- Joins the seat pad of a gym machine to the top of its sliding post.
- Datum: the post's centre. The post is 44.45 mm square stainless tube with a 2.1 mm wall.
- The pad's board is 18 mm plywood with four M8 tee nuts, at 60 mm ahead and behind and 32 mm to each side. Screws come from below.
- The pad is 180 mm wide at the front, and its front edge is about 170 mm ahead of the datum.
- A heavy user may put 2,200 N on that front edge.
- Sweat and disinfectant; the plate is in sight and is touched when the seat is set.
- 100 a year.

A load on the front edge makes the board pry on the plate. The board presses on the plate's front edge, 80 mm ahead of the post's centre, and pulls at the rear screws, 60 mm behind it. The edge takes 2,200 × 230 / 140 = 3,600 N, which bends the plate at the post's face with 3,600 × 58 = 209 Nm.

At 100 mm wide and 9.53 mm thick, that is 209,000 / 1,514 = 138 MPa, below the yield of about 205 MPa. Half the thickness would give four times the stress.

The plate is stainless 304, like the post, so the two can be welded and polished together with no paint to chip. It is laser cut to 160 × 100 mm with 10 mm corners, which leaves at least 18 mm beyond the screws' centres and hides under the pad. The four holes are 9 mm, for a little play on M8.

CAD program (CadQuery, mm):

```python
"""Seat plate."""

import cadquery as cq

SEAT_PLATE_T = 9.53
PAD_PLATE, PAD_BOLTS = (160, 100), (120, 64)

result = (
    cq.Workplane("XY")
    .box(*PAD_PLATE, SEAT_PLATE_T, centered=(True, True, False))
    .edges("|Z")
    .fillet(10)
    .faces(">Z")
    .workplane(origin=(0, 0, 0))
    .rarray(*PAD_BOLTS, 2, 2)
    .hole(9)
)
```
